On the end of each hollow motor shaft in a seven-joint robot arm, something must clamp the gear's wave generator and also stop the gear's grease from creeping into the shaft's bore. The shaft has an M20 × 1 thread that begins 1.5 mm ahead of the wave generator's front face and ends at 5.5 mm; the wave generator's own bore is 23 mm. A 15 mm cable tube of bare 7075 aluminium runs through the middle at a different speed, up to 3,700 rpm apart, and a standard 15 × 21 × 3 shaft seal is available for it. The nearest part in front stands 12 mm from the wave generator, and it is tightened from that side; 1,400 are needed a year.

One nut does both jobs: its back half is thread and its front holds the seal. Six millimetres of M20 × 1 cover the shaft's whole thread. Sealing threadlocker keeps the nut from working loose, and closes the thread to grease. A 21 mm seat, 3 mm deep, then takes the shaft seal, which turns with the nut and runs on the cable tube. Total length is 9 mm, which leaves 3 mm to the nearest part.

Bare aluminium is too soft a track for this seal. At 3,700 rpm the lip rubs at 2.9 m/s, wears a groove in it and then lets grease past. So I ask the cable tube's designer for a hard-anodised band, 0.05 mm thick and polished to the tube's 15 mm, from 5 to 10 mm ahead of the wave generator's front face. The seal sits at 6 to 9 mm, so its lip stays on the band.

The outside is 28 mm. That gives a clamping face about 2 mm wide round the wave generator's 23 mm bore, and 3.5 mm of wall round the seal.

Two flats, 26 mm apart and 4 mm long, take a thin spanner from the front. They still leave 2.5 mm beside the seal's seat, so tightening does not squeeze it out of round.

At 1,400 a year this is bar work: turned, tapped, and milled with two flats. Stainless 303 cuts freely and needs no coating in the thread or the seal's seat.

CAD program (FreeCAD, mm):

```python
"""Seal nut."""

import FreeCAD as App
import Part
from FreeCAD import Vector

TUBE_SEAL = (15, 21, 3)
NUT_THREAD = 20
NUT_D = 28
NUT_FLATS = (26, 4)
NUT_L = 9


def chamfered(profile):
    """(radius, z) corners of a profile of (diameter, z) or (diameter, z, chamfer)."""
    points = [Vector(p[0] / 2, p[1], 0) for p in profile]
    result = []
    for k, (corner, given) in enumerate(zip(points, profile)):
        neighbours = (points[k - 1], points[(k + 1) % len(points)])
        result += [corner + (n - corner).normalize() * given[2] for n in neighbours] if len(given) > 2 else [corner]
    return [(p.x, p.y) for p in result]


def half_section(profile):
    points = [Vector(r, 0, z) for r, z in chamfered(profile)]
    return Part.Face(Part.makePolygon(points + points[:1]))


def seal_nut_profile(bore=NUT_THREAD):
    """It clamps the wave generator, and carries the seal that keeps the gear's grease out of the hollow shaft."""
    seat, floor = TUBE_SEAL[1], NUT_L - TUBE_SEAL[2]
    return [(NUT_D, 0, 0.3), (NUT_D, NUT_L, 0.3), (seat, NUT_L, 0.3), (seat, floor), (bore, floor), (bore, 0)]


part = half_section(seal_nut_profile()).revolve(Vector(0, 0, 0), Vector(0, 0, 1), 360)
flats = [
    Part.makeBox(5, NUT_D, NUT_FLATS[1], Vector(x, -NUT_D / 2, NUT_L - NUT_FLATS[1]))
    for x in (-NUT_FLATS[0] / 2 - 5, NUT_FLATS[0] / 2)
]

result = part.cut(flats).removeSplitter()
Part.show(result)
```
